A regulator for a car alternator switches the rotor current through its upper carbon brush, and this conductor, embedded in the moulded housing, takes up to 5.5 A from that brush to the circuit board. Take the centre of the board joint, at the conductor's underside, as zero (x, y, height in mm): the board's pocket ends at x = 1.9, a mould pin for a 1.4 mm hole stands at zero and one for a 2.2 mm hole at 7.6 / -2.7, and the brush's 0.9 mm lead runs along y at x = 16.5, height -1.7. Round the lead a 4.3 mm spring presses with up to 3 N on a seat needed at y = 7.5, which the plastic supports round a 4.5 mm bore; a careless hand may pull the lead with 50 N, the air reaches 100 °C, and 100,000 pieces are needed a year.

The lead runs only 1.7 mm below the conductor's plane, which is the awkward part: a seat that surrounds the spring has to rise above the sheet it is bent from. I therefore bend down only a strap 2.5 mm wide and let the tab grow sideways from it. A notch 0.7 mm wide beside the bend frees the tab's upper part.

The strap's 2.5 × 0.6 = 1.5 mm² carries 5.5 A at 3.7 A/mm². The tab is 5.8 mm high, so it laps the 4.5 mm bore by 0.65 mm above and below. A countersink from 2.7 to 1.3 mm guides the lead in.

The material is 0.6 mm brass C260, made in a progressive die and tinned for soldering. Two holes, 1.4 and 2.2 mm, fix its position and angle in the mould. I expect the tab to yield from about 65 N on the lead, so the 50 N pull needs a test.

CAD program (CadQuery, mm):

```python
"""Field track. DF: from the upper brush to the board. The brief's zero lies at (20.1, 25.7, -3) here; the axes point the same way."""

import cadquery as cq

PARTING = -2.4
LOCATOR = (27.7, 23)
LOCATOR_HOLE = 2.2
POCKET_W = 22
BOX_X = 36.6
BOX_PARTING = -9.7
BRUSH_PITCH = 10
BRUSH_Z = BOX_PARTING + BRUSH_PITCH / 2
SEAT_Y = 33.2
LEAD_HOLE, FUNNEL_D, FUNNEL_ANGLE = 1.3, 2.7, 120  # a countersink in the tab leads the tip in
TRACK_T, BEND_R = 0.6, 0.6
TRACK_Z = PARTING - TRACK_T
TONGUE_L = 3.6
TONGUE_X = POCKET_W - TONGUE_L
FIELD_Y = (23.9, 27.5)
TONGUE_HOLE, PILOT_AT = 1.4, 1.7  # the hole in the tongue sits on a pin of the mould, and later takes the solder
FIELD_PILOT = (TONGUE_X + PILOT_AT, sum(FIELD_Y) / 2)
TAB_H = 5.8  # the plastic round the spring bore backs the tab above and below
FIELD_X, RELIEF_W, RELIEF_DEPTH = (31.3, 33.8), 0.7, 0.6  # the field track's strap, and the notch beside its bend
TAB_END, RELIEF_X = BOX_X + TAB_H / 2, FIELD_X[1] + RELIEF_W
LEG_TOP, TAB_START = TRACK_Z - BEND_R, SEAT_Y - BEND_R
FIELD_Z = (BRUSH_Z - TAB_H / 2, BRUSH_Z + TAB_H / 2)
FIELD_RUN = [
    (TONGUE_X, FIELD_Y[0], 0.5), (23, FIELD_Y[0], 0.4), (25, 20.6, 1), (30.2, 20.6, 1.5), (30.2, 24.7, 1), (FIELD_X[1], 29, 1), (FIELD_X[1], TAB_START, 0),
    (FIELD_X[0], TAB_START, 0), (FIELD_X[0], 30.8, 0.8), (23, 30.8, 1), (23, FIELD_Y[1], 0.4), (TONGUE_X, FIELD_Y[1], 0.5)]
FIELD_TAB = [  # in x and z
    (FIELD_X[0], LEG_TOP, 0), (FIELD_X[0], FIELD_Z[0], 2), (TAB_END, FIELD_Z[0], 0.8), (TAB_END, FIELD_Z[1], 0.8), (RELIEF_X, FIELD_Z[1], 0.8),
    (RELIEF_X, LEG_TOP - RELIEF_DEPTH, 0.3), (FIELD_X[1], LEG_TOP - RELIEF_DEPTH, 0.3), (FIELD_X[1], LEG_TOP, 0)]


def outline(corners):
    """A flat shape from its corners and their radii."""
    points = [c[:2] for c in corners]
    shape = cq.Sketch().polygon(points + points[:1])
    for x, y, radius in corners:
        if radius:
            shape = shape.reset().vertices(cq.selectors.NearestToPointSelector((x, y, 0))).fillet(radius)
    return shape.reset()


run = (
    cq.Workplane("XY", origin=(0, 0, TRACK_Z))
    .placeSketch(outline(FIELD_RUN))
    .extrude(TRACK_T)
    .cut(cq.Workplane("XY", origin=(0, 0, TRACK_Z)).pushPoints([LOCATOR]).circle(LOCATOR_HOLE / 2).extrude(TRACK_T))
    .cut(cq.Workplane("XY", origin=(0, 0, TRACK_Z)).pushPoints([FIELD_PILOT]).circle(TONGUE_HOLE / 2).extrude(TRACK_T))
)

bend = (
    cq.Workplane("XZ", origin=(FIELD_X[0], TAB_START, LEG_TOP))
    .moveTo(0, BEND_R)
    .rect(FIELD_X[1] - FIELD_X[0], TRACK_T, centered=False)
    .revolve(90, (0, 0, 0), (-1, 0, 0))
)

# no pin passes through the lead hole, as the side cores shut on the tab's two faces
tab = (
    cq.Workplane("XZ", origin=(0, SEAT_Y, 0))
    .placeSketch(outline(FIELD_TAB))
    .extrude(-TRACK_T)
    .pushPoints([(BOX_X, BRUSH_Z)])
    .cskHole(LEAD_HOLE, FUNNEL_D, FUNNEL_ANGLE)
)

result = run.union(bend).union(tab)
```
